Design the shaft of a 4,500 rpm robot servo motor, with stations in mm behind the mounting face and negative ones ahead of it. It carries a pinion with a blind 15 mm socket from -26 to -11, without a key; a 16 mm lip seal from -6.2 to 0.8; a 17 mm bore bearing from 4 to 14 that holds the shaft both ways; a rotor stack of 16.05 mm bore from 25 to 57, driven by a tab 2.96 mm wide and 0.87 mm high; a brake disc with a 13 mm square hole that slides between 71.2 and 73.4; a 10 mm bore bearing from 98.5 to 106.5; and a bonded 8 mm bore resolver rotor from 111 to 127. Fixed rings leave 17 mm from 60 to 78 and 14 mm from 78 to 98. The teeth push sideways with 266 N at -81.5, and torque peaks at 1.5 N m. 4,000 yearly.

Everything must slide on from one end or the other, so the shaft is thickest at a 20 mm shoulder between front bearing and rotor, and the seats get smaller both ways. It is turned from C45 and ground at the seats, with the nose and seal track hardened.

The nose is 15.04 mm, for a shrink fit. At the socket's mouth it is bent with 266 x 70.5 / 334 = 56 MPa, which C45 carries easily. A groove 0.3 mm deep along it lets air out of the blind socket. The front bearing sits between the shoulder and a circlip.

A 3 mm groove takes the rotor's tab. Behind it the shaft drops to 14 mm, then to a 12.9 mm square, which gives the brake disc 0.1 mm of play to slide. The square's corners are turned to 15.9 mm, so the rotor stack passes over them, with its tab over a flat. The resolver's seat is 7.98 mm, which leaves room for adhesive.

CAD program (build123d, mm):

```python
"""Shaft."""

import math
from build123d import *

LEAD_IN = 0.5
PRESS = 0.04
BEARING_GRIP = 0.004  # the middle of k5
COLLAR_AT = -29
COLLAR_L = 18
NOSE_AT = COLLAR_AT + COLLAR_L
NOSE_D, NOSE_L, NOSE_BLEND = 15, 15, 2.5
VENT_R, VENT_DEPTH = 1.25, 0.3  # a round groove along the nose lets the air out of the blind socket
CENTRE_D = 3
CENTRE_DEPTH = CENTRE_D * math.sqrt(3) / 2
SEAL_BORE = 16
SEAL_AT = 0.8
FRONT_BEARING = 17, 35, 10, 22.8  # 6003: bore, outside, width, shoulder of the inner ring
REAR_BEARING = 10, 26, 8, 15.1  # 6000
FRONT_BEARING_AT, REAR_BEARING_AT = 4, 98.5
FRONT_BEARING_END = FRONT_BEARING_AT + FRONT_BEARING[2]
SHAFT_CLIP_GROOVE, SHAFT_CLIP_T = 16.2, 1  # DIN 471 17 x 1
CLIP_PLAY = 0.1
CORE_AT = 27
CORE_L = 28
CORE_END = CORE_AT + CORE_L
SHOULDER_D, CORE_SEAT, TAB_W, TAB_DEPTH = 20, 16, 3, 1
BALANCE_T = 2  # thickness of the ring that closes the rotor stack at each end
SHOULDER_END, CORE_SEAT_END = CORE_AT - BALANCE_T, CORE_END + BALANCE_T + 1
WAIST_D, WAIST_END = 14, 65  # well clear of the first fixed ring behind the rotor, a circuit board with live tracks
SQUARE = 13
SQUARE_CORNERS = 15.9
SQUARE_END = 75
BRAKE_SHAFT_D = 12.8
SHAFT_SQUARE = SQUARE - 0.1  # the disc slides freely on it
RESOLVER_AT = 111
RESOLVER_L = 16
RESOLVER_BORE = 8
RESOLVER_SEAT = RESOLVER_BORE - 0.02
SHAFT_END = RESOLVER_AT + RESOLVER_L + 1


def turned(points):
    """A body of revolution about z through points (diameter, z)."""
    with BuildPart(mode=Mode.PRIVATE) as body:
        with BuildSketch(Plane.XZ):
            Polygon(*[(d / 2, z) for d, z in points])
        revolve(axis=Axis.Z)
    return body.part


def ring(outer, inner, length):
    return turned([(inner, 0), (outer, 0), (outer, length), (inner, length)])


NOSE_TIP = NOSE_AT - NOSE_L
SQUARE_AT = WAIST_END + 2
NOSE_SEAT, FRONT_JOURNAL, REAR_JOURNAL = NOSE_D + PRESS, FRONT_BEARING[0] + BEARING_GRIP, REAR_BEARING[0] + BEARING_GRIP
SHAFT_FRONT = [
    (NOSE_SEAT - 1.2, NOSE_TIP), (NOSE_SEAT, NOSE_TIP + 0.6), (NOSE_SEAT, NOSE_AT),
    (SEAL_BORE, NOSE_AT + NOSE_BLEND), (SEAL_BORE, SEAL_AT),
    (FRONT_JOURNAL, SEAL_AT + LEAD_IN), (FRONT_JOURNAL, FRONT_BEARING_END),
    (SHOULDER_D - 0.6, FRONT_BEARING_END), (SHOULDER_D, FRONT_BEARING_END + 0.3),
]
SHAFT_CORE = [(SHOULDER_D, SHOULDER_END - 0.3), (SHOULDER_D - 0.6, SHOULDER_END), (CORE_SEAT, SHOULDER_END)]
SHAFT_WAIST = [(CORE_SEAT, CORE_SEAT_END), (WAIST_D, CORE_SEAT_END + 1), (WAIST_D, WAIST_END), (SQUARE_CORNERS, SQUARE_AT)]
SHAFT_REAR = [
    (SQUARE_CORNERS, SQUARE_END), (BRAKE_SHAFT_D, SQUARE_END + 2), (BRAKE_SHAFT_D, REAR_BEARING_AT - 0.3), (BRAKE_SHAFT_D - 0.6, REAR_BEARING_AT),
    (REAR_JOURNAL, REAR_BEARING_AT), (REAR_JOURNAL, RESOLVER_AT - 0.3), (REAR_JOURNAL - 0.6, RESOLVER_AT),
    (RESOLVER_SEAT, RESOLVER_AT), (RESOLVER_SEAT, SHAFT_END - 0.3), (RESOLVER_SEAT - 0.6, SHAFT_END),
]
FLATS_AT, FLATS_END = WAIST_END, SQUARE_END + 2  # the tabs of the rotor laminations pass over a flat
TAB_FLOOR = CORE_SEAT / 2 - TAB_DEPTH + 0.05
VENT_FLOOR = NOSE_SEAT / 2 - VENT_DEPTH

with BuildPart() as shaft:
    add(turned([(0, NOSE_TIP + CENTRE_DEPTH), (CENTRE_D, NOSE_TIP), *SHAFT_FRONT, *SHAFT_CORE, *SHAFT_WAIST, *SHAFT_REAR, (CENTRE_D, SHAFT_END), (0, SHAFT_END - CENTRE_DEPTH)]))
    with Locations((0, 0, FRONT_BEARING_AT - SHAFT_CLIP_T - CLIP_PLAY)):
        add(ring(SHOULDER_D, SHAFT_CLIP_GROOVE, SHAFT_CLIP_T + CLIP_PLAY), mode=Mode.SUBTRACT)
    with BuildSketch(Plane.YZ.offset(TAB_FLOOR)):  # groove for the tabs of the rotor laminations
        with Locations((0, (CORE_AT + CORE_SEAT_END) / 2)):
            SlotOverall(CORE_SEAT_END - CORE_AT + 2 * TAB_W, TAB_W, rotation=90)
    extrude(amount=SHOULDER_D, mode=Mode.SUBTRACT)
    with BuildSketch(Plane.YZ.offset(VENT_FLOOR + VENT_R)):  # vent of the pinion's socket
        with Locations((0, NOSE_AT - NOSE_L / 2)):
            SlotCenterToCenter(NOSE_L, 2 * VENT_R, rotation=90)
        split(bisect_by=Plane.YZ)
    revolve(axis=Axis((VENT_FLOOR + VENT_R, 0, 0), (0, 0, 1)), mode=Mode.SUBTRACT)
    with Locations((0, 0, FLATS_AT)), PolarLocations(SHAFT_SQUARE / 2, 4):  # the square that drives the brake disc
        Box(2, SQUARE_CORNERS, FLATS_END - FLATS_AT, align=(Align.MIN, Align.CENTER, Align.MIN), mode=Mode.SUBTRACT)

result = shaft.part
```
